- Fixed wall of a pump's last compression stage. It also joins the base to the turbine casing.
- Heights from the base's top face:
  - Below 0: base register 88 mm H7, at least 5 mm deep; flange face 124 mm, four M4 threads at 57.5 mm radius, every 90° from −25°. The register's top 1.5 mm widens to 93.3 mm for a 2 mm O-ring, which must seal against this part. At 0° the base is cut flat, 56 mm from the axis, for a 40 mm foreline flange that reaches up to 0.
  - −3 upward: smooth rotor drum, 78 mm, at 48,000 rpm, clockwise from above. Gas must go down.
  - 49: first blades, 105 mm across.
  - 53: first stator rim rests here, 110.3 mm across, under a ring with a 110.6 mm nest.
  - From 40.8 up: casing bore 113 mm, which must seal. Its four M4 threads, at 61.5 mm radius, every 90° from −20°, face down. Below 40.8 its skirt, 131.6 mm inside, reaches down to 36.
- The drum's radius grows 0.14 mm; float and run-out take up to 0.19 mm.
- Vent air arrives through the casing at height 49, 210°, and must reach the blades.
- Clamp load 7.5 kN. 300 a year.

The gap over the drum decides this part. Growth and run-out add up to 0.33 mm, so the bore is 78.7 mm: 0.35 mm a side, and no more, because the gap leaks gas back.

Ten right-handed grooves, 2.4 mm deep with a 75 mm lead, carry gas down as the drum turns clockwise. They are open at both ends, so the tool runs out freely. A cone above them gathers gas from the blades.

It is turned from 6061-T6. Lands and lower spigot are finished in one chucking to keep the gap even. Between its two flanges the body narrows to 93 mm, which leaves 4.75 mm behind the grooves and a space 30 mm high for driving both sets of screws.

The upper spigot carries a radial O-ring groove, so the seal doesn't depend on the casing's height. Above it, a shallow ring groove takes vent air round to one 2 mm hole.

The part in CadQuery (millimetres):

```python
"""Drag stator."""

import cadquery as cq

EDGE, FINE = 0.5, 0.3  # chamfers
FIT, STACK_FIT = 0.01, 0.04  # a spigot is this much under its register
CLEAR = {3: 3.4, 4: 4.5, 5: 5.5}
GLAND_H = 1.5
GLAND_W = 2.65
PLATE_H = 15
BASE_D, BASE_H = 124, 41
BASE_Z = PLATE_H
SCREW_ANGLE = -25
NECK_SCREWS = (57.5, 4, SCREW_ANGLE)
GALLERY_D = 88
FORE_X = 56
TIP_BORE = 106.6
STACK_D = 113
NEST_SPIGOT = 110.5
NEST_H = 1.5
STACK_Z = 109
NECK_Z = BASE_Z + BASE_H
NECK_D, NECK_FOOT, NECK_H = 93, 5, 35
NECK_FLANGE_D, NECK_FLANGE_H, NECK_SPIGOT = 131, 5, 5
DRAG_BORE, DRAG_DEPTH, DRAG_H = 78.7, 2.4, 44  # speed and heat take 0.14 of the 0.35 gap
DRAG_STARTS, DRAG_LEAD, DRAG_W = 10, 75, 5  # right-handed grooves
DRAG_FROM = -NECK_SPIGOT - DRAG_W - 1
NECK_GLAND_Z, FUNNEL_Z = 43, 47
VENT_Z = 105
VENT_HOLE, VENT_RING_D, VENT_RING_W = 2, 111, 3
NECK_SEAT = STACK_Z - NECK_Z
NECK_OUT = [(GALLERY_D - FIT, -NECK_SPIGOT, FINE), (GALLERY_D - FIT, 0), (BASE_D, 0, FINE), (BASE_D, NECK_FOOT, EDGE),
            (NECK_D, NECK_FOOT), (NECK_D, NECK_H), (NECK_FLANGE_D, NECK_H), (NECK_FLANGE_D, NECK_H + NECK_FLANGE_H, EDGE),
            (STACK_D - STACK_FIT, NECK_H + NECK_FLANGE_H), (STACK_D - STACK_FIT, NECK_SEAT - NEST_H, FINE),
            (NEST_SPIGOT, NECK_SEAT - NEST_H), (NEST_SPIGOT, NECK_SEAT, FINE)]
NECK_IN = [(TIP_BORE, NECK_SEAT), (TIP_BORE, FUNNEL_Z),
           (DRAG_BORE + 2 * DRAG_DEPTH + 2, DRAG_H), (DRAG_BORE, DRAG_H), (DRAG_BORE, -NECK_SPIGOT)]
CASING_SCREWS = (61.5, 4, -20)


def corner(profile, i):
    """Corner i of a profile as (radius, z): one point, or the two ends of its chamfer."""
    before, here, after = (cq.Vector(p[0] / 2, p[1]) for p in (profile[k % len(profile)] for k in (i - 1, i, i + 1)))
    ends = [here + (p - here).normalized() * size for size in profile[i][2:] for p in (before, after)]
    return [(p.x, p.y) for p in ends or [here]]


def section(profile):
    points = [p for i in range(len(profile)) for p in corner(profile, i)]
    return cq.Workplane("XZ").polyline(points).close()


def band(inner, outer, z, height):
    return section([(outer, z), (outer, z + height), (inner, z + height), (inner, z)])


def turn(profile):
    return profile.revolve(360, (0, 0, 0), (0, 1, 0))


def screw_holes(pattern, z):
    radius, count, start = pattern
    return (
        cq.Workplane("XY", origin=(0, 0, z))
        .polarArray(radius, start, 360, count)
        .circle(CLEAR[4] / 2)
        .extrude(NECK_FOOT)
    )


helix = cq.Wire.makeHelix(DRAG_LEAD, DRAG_LEAD, DRAG_BORE / 2, center=cq.Vector(0, 0, DRAG_FROM))
groove = band(DRAG_BORE - 2, DRAG_BORE + 2 * DRAG_DEPTH, DRAG_FROM, DRAG_W).sweep(helix, isFrenet=True)

neck = turn(section(NECK_OUT + NECK_IN))
for i in range(DRAG_STARTS):
    neck = neck.cut(groove.rotate((0, 0, 0), (0, 0, 1), i * 360 / DRAG_STARTS))

flat = cq.Workplane("XY").box(BASE_D, BASE_D, NECK_FOOT, centered=(False, True, False)).translate((FORE_X, 0, 0))
vent = (
    cq.Workplane("YZ", origin=(STACK_D / 2, 0, VENT_Z - NECK_Z))
    .circle(VENT_HOLE / 2)
    .extrude(-(STACK_D - TIP_BORE))
)
neck = (
    neck.cut(turn(band(STACK_D - 2 * GLAND_H, STACK_D, NECK_GLAND_Z, GLAND_W)))
    .cut(turn(band(VENT_RING_D, STACK_D, VENT_Z - NECK_Z - VENT_RING_W / 2, VENT_RING_W)))
    .cut(flat)
    .cut(vent)
    .cut(screw_holes(NECK_SCREWS, 0))
    .cut(screw_holes(CASING_SCREWS, NECK_H))
)

result = neck
```
